A small vacuum cup lifts warm mouldings of up to 120 °C, and this part joins its soft face ring to the robot's fitting, carries the air between them and lets the face tilt 5 degrees any way. Measured from the end where the fitting enters, an 8 mm stem runs to a flange 10 mm across that lies between 6 and 8 mm; an operator pushes it in by hand, and it must seal and hold a 23 N axial pull. The flat ring, 35 mm outside with a 12 mm hole, starts at 16.1 mm on an adhesive film 0.1 mm thick at its thinnest and is held over its outer 3 mm; air at 0.65 bar below ambient leaves through a hose of 4 mm bore, and 100,000 parts are needed a year.

One piece has to stretch over a flange, seal, tilt and stand 120 °C, so it is compression moulded in silicone of 50 Shore A.

The 7.3 mm bore grips the 8 mm stem and stretches 37 % to pass the flange, which drops into a 10 x 2 mm groove. A 0.5 mm radius on the groove's loaded side keeps tears from starting. The 16 mm neck leaves 3 mm of wall there: 23 N over 123 mm² is 0.19 MPa.

Above the neck, a waist 14.3 mm across lets the face tilt. The skirt thins from 3 mm to a 0.6 mm edge, so its rim follows the work while its root resists collapse. The conical mouth leaves a wedge for adhesive behind the flat ring, and the 4.2 mm air hole is wider than the hose's 4 mm bore.

The mould parts at the lip's edge, where the bonding face ends, and at the neck's shoulder. That frees the neck to swell when the socket pin is drawn.

CAD program (CadQuery, mm):

```python
"""Cup body. Neck, waist and skirt in one silicone moulding; the neck's end face is z = 0."""

from math import radians, tan
import cadquery as cq

LIP_D = 35
BODY_H = 16
NECK_D = 16
NECK_H = 8.5
NECK_EDGE_R = 1
WAIST_DEPTH = 1.3  # to the corner under the root radius
WAIST_ANGLE = 45
WAIST_ROOT_R = 0.5
SKIRT_R = 30  # the domed back of the skirt
LIP_BEVEL = 0.4
MOUTH_DEPTH = 3.7
ROOF_D = 9  # the flat middle of the conical mouth
AIR_HOLE_D = 4.2
BORE_D = 7.3
BORE_DEPTH = 6
GROOVE_D = 10
GROOVE_H = 2
GROOVE_CORNER_R = 0.5
LIP_R = LIP_D / 2
NECK_R = NECK_D / 2
WAIST_Z = NECK_H + WAIST_DEPTH * tan(radians(WAIST_ANGLE))
RIM_Z = BODY_H - LIP_BEVEL
ROOF_Z = BODY_H - MOUTH_DEPTH
SEAT_Z = BORE_DEPTH + GROOVE_H
SHOULDER = (NECK_R, NECK_H)  # the mould parts on this edge, to free the neck before its socket
RIM = (LIP_R, RIM_Z)
CREST = (LIP_R - LIP_BEVEL, BODY_H)
ROOF_EDGE = (ROOF_D / 2, ROOF_Z)

neck_edge = (NECK_R, 0)
waist_root = (NECK_R - WAIST_DEPTH, WAIST_Z)
groove_corner = (GROOVE_D / 2, BORE_DEPTH)

# Neck, waist, skirt and mouth
outline = (
    cq.Workplane("XY")
    .polyline([RIM, CREST, ROOF_EDGE, (0, ROOF_Z), (0, 0), neck_edge, SHOULDER, waist_root])
    .radiusArc(RIM, -SKIRT_R)
    .close()
)
wall = (
    cq.Sketch()
    .face(outline.val())
    .vertices(cq.selectors.NearestToPointSelector((*neck_edge, 0)))
    .fillet(NECK_EDGE_R)
    .reset()
    .vertices(cq.selectors.NearestToPointSelector((*waist_root, 0)))
    .fillet(WAIST_ROOT_R)
    .reset()
)
body = cq.Workplane("XZ").placeSketch(wall).revolve(360, (0, 0, 0), (0, 1, 0))

# Entry bore, and the groove that catches the fitting's flange
socket = (
    cq.Sketch()
    .polygon(
        [
            (0, 0),
            (BORE_D / 2, 0),
            (BORE_D / 2, BORE_DEPTH),
            groove_corner,
            (GROOVE_D / 2, SEAT_Z),
            (0, SEAT_Z),
            (0, 0),
        ]
    )
    .vertices(cq.selectors.NearestToPointSelector((*groove_corner, 0)))
    .fillet(GROOVE_CORNER_R)
    .reset()
)
body = body.cut(cq.Workplane("XZ").placeSketch(socket).revolve(360, (0, 0, 0), (0, 1, 0)))

# Air hole from the mouth to the socket
air_hole = (
    cq.Workplane("XY", origin=(0, 0, SEAT_Z))
    .circle(AIR_HOLE_D / 2)
    .extrude(ROOF_Z - SEAT_Z)
)
result = body.cut(air_hole)
```
